Four alike, please: two under the child's forearms and two beside the hips, on a stepping trainer that is wiped with disinfectant after every child. At 300 machines that makes 1,200 a year.

Each pad sits on a flat steel ledge. A steel strip of 110 × 20 × 5 mm is glued into its back, with two M5 threads 70 mm apart, and screws come up from below. Measured from the middle between those threads, a wall stands 32 mm to one side. Ahead of a forearm pad's middle a hand grip begins at 82 mm. Ahead of a hip pad's middle the forearm pad's steel ledge begins at 81 mm, 18 to 23 mm above the hip pad's base.

A child may lean on one with 250 N. There must be no hard edge to feel, and no seam or cover that soaks up liquid.

A sewn cover has seams that soak, so I mould the pad in self-skinning polyurethane foam, whose closed skin wipes clean. At 1,200 a year a simple two-part mould is worth making.

The pad is 150 × 60 mm, which leaves 2 mm to the wall, about 7 to the grip and 6 from a hip pad to the forearm pad's ledge. It is 36 mm high, so 31 mm of foam lies over the steel strip. A load of 250 N over the whole top is only 28 kPa.

The mould parts 8 mm above the base, where the pad is widest, and both halves have 2 degrees of draft. That keeps the parting line low, away from the skin. The top edge is rounded at 14 mm, the corners at 20 and the lower edge at 6.

The pocket in the back is 1.2 mm larger than the strip each way, for glue. Behind each thread a hollow runs 5 mm deeper, so a screw that comes through meets no foam.

CAD program (FreeCAD, mm):

```python
"""Pad."""

import math

import FreeCAD as App
import Part
from FreeCAD import Vector

PAD_L, PAD_W, PAD_H, PAD_SEAM, PAD_DRAFT = 150, 60, 36, 8, 2
INSERT_L, INSERT_W, INSERT_T, INSERT_PITCH = 110, 20, 5, 70


def rounded_rectangle(length, width, radius, z):
    x, y = length / 2, width / 2
    cx, cy = x - radius, y - radius
    up = Vector(0, 0, 1)
    return Part.Wire([
        Part.makeLine(Vector(x, -cy, z), Vector(x, cy, z)),
        Part.makeCircle(radius, Vector(cx, cy, z), up, 0, 90),
        Part.makeLine(Vector(cx, y, z), Vector(-cx, y, z)),
        Part.makeCircle(radius, Vector(-cx, cy, z), up, 90, 180),
        Part.makeLine(Vector(-x, cy, z), Vector(-x, -cy, z)),
        Part.makeCircle(radius, Vector(-cx, -cy, z), up, 180, 270),
        Part.makeLine(Vector(-cx, -y, z), Vector(cx, -y, z)),
        Part.makeCircle(radius, Vector(cx, -cy, z), up, 270, 360),
    ])


def drafted_block(length, width, corner, z, amount):
    """A rounded block that narrows from z to z + amount."""
    inset = abs(amount) * math.tan(math.radians(PAD_DRAFT))
    wide = rounded_rectangle(length, width, corner, z)
    narrow = rounded_rectangle(
        length - 2 * inset, width - 2 * inset, corner - inset, z + amount
    )
    return Part.makeLoft([wide, narrow], True, True)


def insert_pocket():
    pocket = drafted_block(INSERT_L + 1.2, INSERT_W + 1.2, 4, 0, INSERT_T)
    cones = [
        Part.makeCone(5, 4.5, INSERT_T + 5, Vector(x, 0, 0))
        for x in (-INSERT_PITCH / 2, INSERT_PITCH / 2)
    ]
    return pocket.multiFuse(cones).removeSplitter()


def cushion(length, width, height, corner):
    """A drafted block, widest at its seam, with a rounded lower edge."""
    upper, lower = [
        drafted_block(length, width, corner, PAD_SEAM, amount)
        for amount in (height - PAD_SEAM, -PAD_SEAM)
    ]
    block = upper.fuse(lower).removeSplitter()
    bottom = [e for e in block.Edges if e.CenterOfMass.z < 0.01]
    return block.makeFillet(PAD_SEAM - 2, bottom)


def make_pad():
    block, pocket = cushion(PAD_L, PAD_W, PAD_H, 20), insert_pocket()
    top = [e for e in block.Edges if e.CenterOfMass.z > PAD_H - 0.01]
    return block.makeFillet(14, top).cut(pocket)


result = make_pad()
Part.show(result)
```
